In a drone's nose, one flat floor carries the battery and much of the electronics. Positions are x from the middle and y aft from the wing's leading edge. It is glued on two keels at x ±28. The shell leaves a half width of 10 mm at y -221, 26 at -200, 40 at -165 and 50 from -105 to the shell's end at -6.

The battery, 50 × 140 mm, lies from y -200 to -60 under two 16 mm straps at y -160 and -90. M3 screws hold ballast at x ±15, y -207.5, and a circuit board's posts at x ±38, y -53 and -13. A power socket of 21 × 10.5 mm passes through at x -23, y -50; the keel at x -28 is cut away for it from y -72 to -44. Cooling air comes from below. With its payload the battery weighs 0.65 kg and presses with about 59 N in a hard touchdown. Five are needed a year.

A flat part with many holes and no fine heights is quickest to cut from sheet. I use 3 mm plywood, laser-cut: it is light, glues well to the keels and does not conduct under a circuit board.

The outline follows the shell with about half a millimetre to spare in the nose, then runs straight at 88 mm wide. The tray is 213 mm long in all.

The straps pass through slots 21 mm long, right beside the battery, so that they pull it down and not sideways. Two rounded windows, 32 × 42 mm, let air reach the battery and the board. The first lies under the battery and weakens the middle. Between the keels the 59 N bends the tray with about 460 N mm. The remaining 98 mm of width has a section modulus of 147 mm³, which gives 3 MPa, little for plywood.

The socket's opening is 1 mm larger than the socket each way. Its inner end runs 4 mm into the second window, so the two are one hole. All screw holes are 3.4 mm, which takes up small errors in the board's posts.

The part in build123d (millimetres):

```python
"""Battery tray."""

import math
from bisect import bisect
from build123d import *

PLY = 3
M3_CLEAR = 3.4
POD_ROWS = ((-248, 2, 2, 2), (-240, 11, 7, 12), (-225, 23, 15, 22), (-200, 38, 24, 30), (-165, 51, 35, 36), (-105, 59, 49, 42),
            (-25, 60, 59, 48), (35, 60, 61, 49), (85, 59, 61, 48), (130, 57, 59, 44), (180, 49, 52, 34), (210, 40, 44, 27), (235, 29, 32, 22))  # the drone's shell: y, half width, height, depth
POD_WALL = 0.8
FLOOR_Z = -18
TRAY_FROM, TRAY_TO, TRAY_HALF = -221, -8, 44
BATTERY, BATTERY_FROM = (50, 140, 35), -200  # as large and as far forward as the nose allows, to balance the long tail
STRAP_W, STRAP_T, STRAP_YS = 16, 1, (-160, -90)
BOARD_Y = -33
BOARD_HOLES = [(x, y) for x in (38, -38) for y in (20, -20)]
XT90 = (21, 10.5, 21)
ARMING_AT = (-23, -17)
ARMING_GAP = 1
TRIM_LENGTH = 20
TRIM_H = 10
TRIM_STUDS = ((15, 4.5), (-15, 4.5))
BUFFER = (40, 2, TRIM_H)
TRIM_Y = BATTERY_FROM - BUFFER[1] - TRIM_LENGTH / 2


def pod_row(y, wall=0):
    """Half width, height and depth at y, on a smooth curve through the rows, or those of the inside behind a wall."""
    def slope(k, i):
        before, here, after = POD_ROWS[max(k - 1, 0)], POD_ROWS[k], POD_ROWS[min(k + 1, len(POD_ROWS) - 1)]
        if here in (before, after):
            return (after[i] - before[i]) / (after[0] - before[0])
        p, q = here[0] - before[0], after[0] - here[0]
        return ((here[i] - before[i]) / p * q + (after[i] - here[i]) / q * p) / (p + q)

    k = min(max(bisect([row[0] for row in POD_ROWS], y) - 1, 0), len(POD_ROWS) - 2)
    a, b = POD_ROWS[k:k + 2]
    step = b[0] - a[0]
    t, sizes = (y - a[0]) / step, []
    for i in (1, 2, 3):
        p, q, rise = slope(k, i) * step, slope(k + 1, i) * step, b[i] - a[i]
        size = a[i] + p * t + (3 * rise - 2 * p - q) * t ** 2 + (p + q - 2 * rise) * t ** 3
        lean = (p + 2 * (3 * rise - 2 * p - q) * t + 3 * (p + q - 2 * rise) * t ** 2) / step
        sizes.append(size - wall * math.hypot(1, lean))
    return sizes


def tray_half(y):
    """Clears the belly by half a millimetre."""
    half, _, depth = pod_row(y, POD_WALL + 0.5)
    return min(half * math.sqrt(max(1 - ((FLOOR_Z - PLY) / depth) ** 2, 0.1)), TRAY_HALF)


nose = [(tray_half(y), y) for y in (TRAY_FROM + 4, -206, -190, -170, -145)]
with BuildPart() as tray:
    with BuildSketch():
        with BuildLine():
            for way in (1, -1):
                side = [(way * x, y) for x, y in nose]
                ThreePointArc(*side[:3])
                ThreePointArc(*side[2:])
                Polyline(side[-1], (way * TRAY_HALF, -120), (way * TRAY_HALF, TRAY_TO), (0, TRAY_TO))
                Polyline(side[0], (way * 4, TRAY_FROM), (0, TRAY_FROM))
        make_face()
        with Locations(*[(way * (BATTERY[0] + STRAP_T) / 2, y) for y in STRAP_YS for way in (1, -1)]):
            SlotOverall(STRAP_W + 5, 3, rotation=90, mode=Mode.SUBTRACT)
        with Locations(*[(x, BOARD_Y + y) for x, y in BOARD_HOLES]):
            Circle(M3_CLEAR / 2, mode=Mode.SUBTRACT)
        with Locations(*[(x, TRIM_Y + y) for x, y in TRIM_STUDS]):
            Circle(M3_CLEAR / 2, mode=Mode.SUBTRACT)
        with Locations((ARMING_AT[0], BOARD_Y + ARMING_AT[1])):
            Rectangle(XT90[0] + ARMING_GAP, XT90[1] + ARMING_GAP, mode=Mode.SUBTRACT)
        with Locations((0, sum(STRAP_YS) / 2), (0, BOARD_Y - 4)):
            RectangleRounded(32, 42, 8, mode=Mode.SUBTRACT)  # cooling air
    extrude(amount=PLY)

result = tray.part
```
